The thumb of a soft robotic hand lies in a socket that opens on the underside of the palm's mound. Your part closes it and holds the thumb's root down.

Work from the thumb's centreline at its first groove, on the flat seam where the cover lies: s toward the tip, y toward the hand's outer edge. The socket is 16 mm deep and 16 wide, but the root, from s = -20 to 0, is only 15 deep. A rubber pad, 4 x 2 mm and 0.5 high, stands on it at s = -13. Ridges in the socket's sides stand 1.6 mm in.

Beyond s = 0 the first rib swells 2 mm deeper under air and must not rub. M2 threads in the mound are at (s, y) = (-2.5, 11), (-4.5, -11) and (-27.5, 10). The opening reaches back to s = -45.8, inward to y = -21.8, and out to the hand's edge at y = 14. A 1.3 N push at the thumb's tip loads the root with 98 N·mm. Five a year.

There is a 1 mm gap over the root and a swelling rib beside it, so the inner face needs a step up and a step down. A boss 1 mm high and 12.2 mm wide passes between the socket's ridges, bears on the root and flattens the pad, which takes out the play.

From just before the first groove the face curves away until it stands 2.4 mm clear of the resting rib, against 2 mm of swelling. It ends at s = 7.3 in a lip of R0.6 that can't cut the rubber.

The plate is 2.5 mm thick, which still leaves 1.1 mm under the relief. Three M2 pan heads sit in spot faces 0.5 mm deep. The tip's corners are rounded.

It is printed solid in PLA on its outer face, so that boss and relief lie on top and need no support.

The part in build123d (millimetres):

```python
"""Thumb cover. Cut from the mound's underside; its inner face lies on z = 0, its outer face above.

In the finished part x is the brief's s, but y runs the other way, toward the hand's middle.
The constants give y in the hand, where the thumb's centreline is at 21.5 and the outer edge at 35.5.
"""

import functools
import math
from build123d import *

BOARD = 200
WRIST_FRONT = -9
WRIST_W = 54
WRIST_R = 1.5
PLAY = 0.3  # at each face of printed pieces that slide together
PALM_BACK = -31
NECK_H = 17.5
LITTLE_SIDE = [(-40.5, 51), (-44.5, 86.5)]  # y, z: arc from the neck to the knuckle
KNUCKLE_TOP = (1, 106)
THUMB_SIDE = 35.5
THUMB_SIDE_Z = (45, 99.5)  # its straight stretch
SCOOP = [(-10.5, 108), (-9.2, 91), (-4.4, 78.4), (5.4, 68.6), (19, 63), (32, 61.8), (46, 62.2)]  # x, z: top of the mound
HOLLOW = [(-9.6, -48), (-8.4, -30), (-5, -16), (1.5, -5), (11, 2.6), (25, 6.9), (46, 7.9)]  # x, y: its inner wall
HEEL = [(WRIST_FRONT, 10), (-7.3, 15), (-2.5, 17.8)]  # x, z: arc from the wrist into the mound's underside
HEEL_SLOPE = 12
MOUND_R = 4
MOUND_TIP = 40
KNUCKLE_R = 2.5
EDGE_CHAMFER, EDGE_RUN_OUT = 2.5, 8
THUMB_DUCT_Y = (9, 25)
COVER_SEAT, COVER_SPOT = 4.6, 0.5
THUMB_COVER_T = 2.5
THUMB_COVER_END, THUMB_COVER_TIP = -45.5, 7.3  # along the thumb from its first groove
THUMB_COVER_R = 7
THUMB_BOSS = 1  # the thumb lies this far inside its cover, whose boss reaches into the socket and presses the root
THUMB_COVER_Y = 0  # its inner corner is clipped here, and lies against a stop on the palm
THUMB_SCREWS = [(32.5, -2.5), (10.5, -4.5), (31.5, -27.5)]  # y, and along the thumb from its first groove
RIBS = 8
PITCH = 10
DIGIT_L = RIBS * PITCH
DIGIT_W = 16
DIGIT_D = 15
GROOVE_W = 2
RIB_R = 2.8
ROOT_L = 20
ROOT_PRESS = 0.1  # the socket's ridges grip the rubber lightly: what they displace bulges against the cover
NOTCH_DEEP = 1.5
MOUTH_AT, MOUTH_L = -GROOVE_W / 2, 3
FLANK_ROOM, CROWN_ROOM = 1, 2.4
MOUTH_R = 0.6  # on the thumb cover's lip, and on the socket's edge at the thumb's pad
SOCKET_FLOOR = PALM_BACK + DIGIT_D
FINGERS = {"Index": (26, 107.5, -3), "Middle": (5, 112.5, 6), "Ring": (-16.5, 106, 13), "Little": (-35.5, 92.5, 20)}  # y, z, splay
THUMB_AT, THUMB_LEAN = (21.5, 21.5, 68), 41
THUMB_DEPTH = DIGIT_D + THUMB_BOSS  # of its socket
CLEAR = {2: 2.4, 3: 3.4}
LEAD_IN = 0.3


def digit_place(name):
    """A digit's frame in the palm."""
    if name == "Thumb":
        lean = math.radians(THUMB_LEAN)
        return Plane(THUMB_AT, (-math.cos(lean), 0, math.sin(lean)), (math.sin(lean), 0, math.cos(lean))).location
    y, z, splay = FINGERS[name]
    return Pos(SOCKET_FLOOR, y, z) * Rot(splay, 0, 0)


def thumb_screws(out=0.0):
    return [digit_place("Thumb") * Pos(-THUMB_DEPTH - out, THUMB_AT[1] - y, s) * Rot(0, -90, 0) for y, s in THUMB_SCREWS]


def palm_outline(x, inset=0.0, neck_inset=0.0):
    """The hand seen from its back, in the plane at x."""
    neck = WRIST_W / 2 - neck_inset
    (bulge_y, bulge_z), (knuckle_y, knuckle_z) = LITTLE_SIDE
    knuckle = (knuckle_y + inset, knuckle_z - inset / 2)
    corner, shoulder = (THUMB_SIDE - inset, THUMB_SIDE_Z[1] - inset), (THUMB_SIDE - inset, THUMB_SIDE_Z[0])
    with BuildSketch(Plane.YZ.offset(x)) as outline:
        with BuildLine():
            Polyline((neck, NECK_H), (neck, 0), (-neck, 0), (-neck, NECK_H))
            ThreePointArc((-neck, NECK_H), (bulge_y + inset, bulge_z), knuckle)
            ThreePointArc(knuckle, (KNUCKLE_TOP[0], KNUCKLE_TOP[1] - inset), corner)
            Line(corner, shoulder)
            TangentArc(shoulder, (neck, NECK_H), tangent=(0, -1))
        make_face()
    return outline.sketch


def thumb_seam(out=0.0):
    """The plane behind the thumb on which its cover lies; the normal points out of the mound."""
    return Plane(digit_place("Thumb") * Pos(-THUMB_DEPTH - out, 0, 0) * Rot(0, -90, 0))


def under_thumb(out):
    """All that lies beyond that plane, in front of the wrist."""
    with BuildPart() as beyond:
        with Locations((HEEL[-1][0], 0, 0)):
            Box(BOARD, BOARD, BOARD, align=(Align.MIN, Align.CENTER, Align.MIN))
        split(bisect_by=thumb_seam(out), keep=Keep.TOP)
    return beyond.part


@functools.cache
def hand_blank():
    """Palm, thumb mound and thumb cover as one solid, with sharp edges."""
    far = SCOOP[-1][0]
    heel_end = (far, HEEL[-1][1] + (far - HEEL[-1][0]) * math.tan(math.radians(HEEL_SLOPE)))
    with BuildPart() as blank:
        extrude(palm_outline(PALM_BACK), amount=far - PALM_BACK - 1, dir=(1, 0, 0))
        with BuildSketch(Plane.XZ.offset(BOARD / 2)):
            with BuildLine():
                Spline(*SCOOP)
                Polyline(SCOOP[-1], (far, SCOOP[0][1]), SCOOP[0])
            make_face()
        extrude(amount=BOARD, dir=(0, 1, 0), mode=Mode.SUBTRACT)
        with BuildSketch():
            with BuildLine():
                Spline(*HOLLOW)
                Polyline(HOLLOW[-1], (far, HOLLOW[0][1]), HOLLOW[0])
            make_face()
        extrude(amount=SCOOP[0][1], dir=(0, 0, 1), mode=Mode.SUBTRACT)
        with BuildSketch(Plane.XZ.offset(BOARD / 2)):
            with BuildLine():
                ThreePointArc(*HEEL)
                Polyline(HEEL[-1], heel_end, (far, 0), (WRIST_FRONT, 0), HEEL[0])
            make_face()
        extrude(amount=BOARD, dir=(0, 1, 0), mode=Mode.SUBTRACT)
        add(under_thumb(THUMB_COVER_T), mode=Mode.SUBTRACT)
    return blank.part


def edge_near(part, *points):
    return [min(part.edges(), key=lambda edge: edge.distance_to(p)) for p in points]


@functools.cache
def hand_skin():
    """The same with its edges rounded."""
    x, z = SCOOP[3]
    with BuildPart() as skin:
        add(hand_blank())
        fillet(edge_near(skin, (HEEL[-1][0] + 2 * MOUND_R, THUMB_DUCT_Y[0], NECK_H)), MOUND_R)
        fillet(edge_near(skin, (x, 0, z), (x, THUMB_SIDE, z)), MOUND_R)
        fillet(edge_near(skin, (SCOOP[0][0], *KNUCKLE_TOP)), KNUCKLE_R)
        split(bisect_by=Plane.YZ.offset(MOUND_TIP), keep=Keep.BOTTOM)
        side = Edge.make_three_point_arc(*[(WRIST_FRONT, y, z) for y, z in ((-WRIST_W / 2, NECK_H), *LITTLE_SIDE)])
        with BuildSketch(Plane(side @ 0, (1, 0, 0), side % 0)) as bevel:  # chamfer along the little finger's edge
            Polygon((-EDGE_CHAMFER - 1, -1), (EDGE_CHAMFER, -1), (EDGE_CHAMFER, 2 * EDGE_CHAMFER), align=None)
        revolve(axis=Axis(side.arc_center, (-1, 0, 0)), revolution_arc=45, mode=Mode.SUBTRACT)
        extrude(bevel.sketch, amount=2 * EDGE_RUN_OUT, dir=(EDGE_CHAMFER / 2, -EDGE_CHAMFER / 2, -EDGE_RUN_OUT), mode=Mode.SUBTRACT)
        for flank in (-1, 1):  # the forearm's round corners run on up the neck
            fillet(edge_near(skin, (WRIST_FRONT, flank * WRIST_W / 2, HEEL[0][1] / 2)), WRIST_R)
        fillet(edge_near(skin, ((PALM_BACK + WRIST_FRONT) / 2, *LITTLE_SIDE[1])), WRIST_R)
    return skin.part


def thumb_cover_room(gap=0.0):
    with BuildPart() as room:
        with Locations(digit_place("Thumb") * Pos(-THUMB_DEPTH, THUMB_AT[1] - THUMB_COVER_Y + gap, THUMB_COVER_END - gap)):
            Box(DIGIT_D, BOARD, BOARD, align=(Align.MAX, Align.MAX, Align.MIN))
    return room.part


def crown_room(depth, clear):
    """What a cover whose inner face lies at that depth gives up, to stand so far clear of a digit's first rib. It curves away at both ends."""
    start, floor = (-depth, MOUTH_AT), -DIGIT_D - clear
    low, lip, end = (floor, MOUTH_AT + MOUTH_L), (floor, THUMB_COVER_TIP - MOUTH_R), (floor - MOUTH_R, THUMB_COVER_TIP)
    with BuildPart() as room:
        with BuildSketch(Plane.XZ):
            with BuildLine():
                TangentArc(start, low, tangent=(0, 1))
                Line(low, lip)
                TangentArc(lip, end, tangent=(0, 1))
                Polyline(end, (end[0], PITCH), (0, PITCH), (0, MOUTH_AT), start)
            make_face()
        extrude(amount=DIGIT_W / 2 + FLANK_ROOM, both=True)
    return room.part


flat = thumb_seam().location.inverse()
with BuildPart() as cover:
    add(flat * hand_skin())
    add(flat * thumb_cover_room(), mode=Mode.INTERSECT)
    with BuildSketch():  # blunts the corners of its tip
        Rectangle(BOARD, BOARD, align=(Align.MAX, Align.CENTER))
        with Locations((THUMB_COVER_TIP, 0)):
            RectangleRounded(DIGIT_L, 2 * (THUMB_SIDE - THUMB_AT[1] + PLAY), THUMB_COVER_R, align=(Align.MAX, Align.CENTER))
    extrude(amount=DIGIT_D, both=True, mode=Mode.INTERSECT)
    add(flat * digit_place("Thumb") * crown_room(THUMB_DEPTH, CROWN_ROOM), mode=Mode.SUBTRACT)
    with Locations((PLAY - ROOT_L, 0, 0)):  # boss, between the socket's ridges
        Box(ROOT_L + MOUTH_AT - RIB_R, DIGIT_W - 2 * (NOTCH_DEEP + ROOT_PRESS + PLAY), THUMB_BOSS, align=(Align.MIN, Align.CENTER, Align.MAX))
    chamfer(cover.faces().sort_by(Axis.Z)[0].edges(), LEAD_IN)
    with Locations(*[flat * place for place in thumb_screws(THUMB_COVER_T)]):
        CounterBoreHole(CLEAR[2] / 2, COVER_SEAT / 2, COVER_SPOT)

result = cover.part
```
